- Carries the bell and propeller of a small outrunner motor at up to 22,000 rpm.
- Heights are from the motor's mounting face.
- It runs in two 685 bearings (5 mm bore, inner rings 6.9 mm outside), at 3 to 8 and 10.5 to 15.5 mm, and must draw out upward for service.
- Under the lower bearing come a 0.3 mm shim and an O-ring squeezed to 0.8 mm, held from below.
- The bell's hub has a 5.5 mm bore from 16.2 to 21.5 mm. It must not slip when the propeller's lock nut is turned.
- The propeller sits from 21.5 to 28 mm, under an M5 nut 7.1 mm high.
- Lift pulls the shaft upward with 23 N.
- Outdoor use; 12,000 a year.

Everything on this shaft goes on from one end or the other, so the diameters step down from a collar. It is turned in 420 stainless, which resists rust and can be hardened, and then ground where bearings and bell sit.

The journal is 4.99 mm, a slip fit that lets the rotor draw out. The collar is 6.8 mm, so it bears on the upper inner ring and misses the shield. Above it the bell's seat is 5.535 mm, a 0.035 mm press in the 5.5 mm hub, to hold against the nut's drag.

The M5 thread starts at 26 mm, below the propeller's top, so the nut can always clamp. The shaft ends at 37.2 mm, 2.1 mm above the nut.

The lower end is tapped M3 for a retaining screw. That leaves a 1 mm wall, and 23 N on its 12.5 mm² is under 2 MPa. The lift passes through the O-ring, so slight axial movement is to be tested.

CAD program (FreeCAD, mm):

```python
"""Motor shaft."""

import math
import FreeCAD as App
import Part
from FreeCAD import Vector


def tan(degrees):
    return math.tan(math.radians(degrees))


M3 = 3
M5 = 5
M3_CORE = 2.5
TUBE_TOP = 15.5
BEARING_BORE = 5
BEARING_W = 5
BEARING_Z = (3, TUBE_TOP - BEARING_W)
JOURNAL_D = BEARING_BORE - 0.01  # the rotor draws out once its end screw is off
SEAT_Z = 21.5
ORING_GAP = 0.8
SHIM_T = 0.3
SHAFT_END, SHAFT_TOP, COLLAR_D = BEARING_Z[0] - SHIM_T - ORING_GAP, 37.2, 6.8  # collar and shim bear on the inner rings only
CAP_BORE = 5.5
CAP_PRESS = 0.035
CAP_HUB_Z = 16.2
THREAD_Z, RELIEF_D, RELIEF_W = 26, 3.9, 1.6
HOLLOW_D, HOLLOW_DEPTH, END_THREAD, END_DRILL = 2, 4, 6.5, 9
LEAD_IN = 0.3


def section(points):
    """Half of a turned piece, through (radius, height)."""
    corners = [Vector(r, 0, z) for r, z in points]
    return Part.Face(Part.makePolygon(corners + corners[:1]))


SHAFT_JOURNAL = [(JOURNAL_D / 2 - LEAD_IN, SHAFT_END), (JOURNAL_D / 2, SHAFT_END + LEAD_IN), (JOURNAL_D / 2, TUBE_TOP), (COLLAR_D / 2, TUBE_TOP)]
SHAFT_STUD = [(COLLAR_D / 2, CAP_HUB_Z), ((CAP_BORE + CAP_PRESS) / 2, CAP_HUB_Z), ((CAP_BORE + CAP_PRESS) / 2, SEAT_Z - 0.6), (M5 / 2, SEAT_Z - 0.1), (M5 / 2, THREAD_Z - RELIEF_W),
              (RELIEF_D / 2, THREAD_Z - RELIEF_W), (RELIEF_D / 2, THREAD_Z), (M5 / 2, THREAD_Z), (M5 / 2, SHAFT_TOP - 0.5), (M5 / 2 - 0.5, SHAFT_TOP)]

point = tan(31)  # of a 118 degree drill
hollow = [(HOLLOW_D / 2, SHAFT_TOP), (HOLLOW_D / 2, SHAFT_TOP - HOLLOW_DEPTH), (0, SHAFT_TOP - HOLLOW_DEPTH - HOLLOW_D / 2 * point)]
tapped = [(0, SHAFT_END + END_DRILL + M3_CORE / 2 * point), (M3_CORE / 2, SHAFT_END + END_DRILL), (M3_CORE / 2, SHAFT_END + END_THREAD), (M3 / 2, SHAFT_END + END_THREAD), (M3 / 2, SHAFT_END)]
shaft = section(SHAFT_JOURNAL + SHAFT_STUD + hollow + tapped).revolve(Vector(0, 0, 0), Vector(0, 0, 1), 360)

result = shaft
Part.show(result)
```
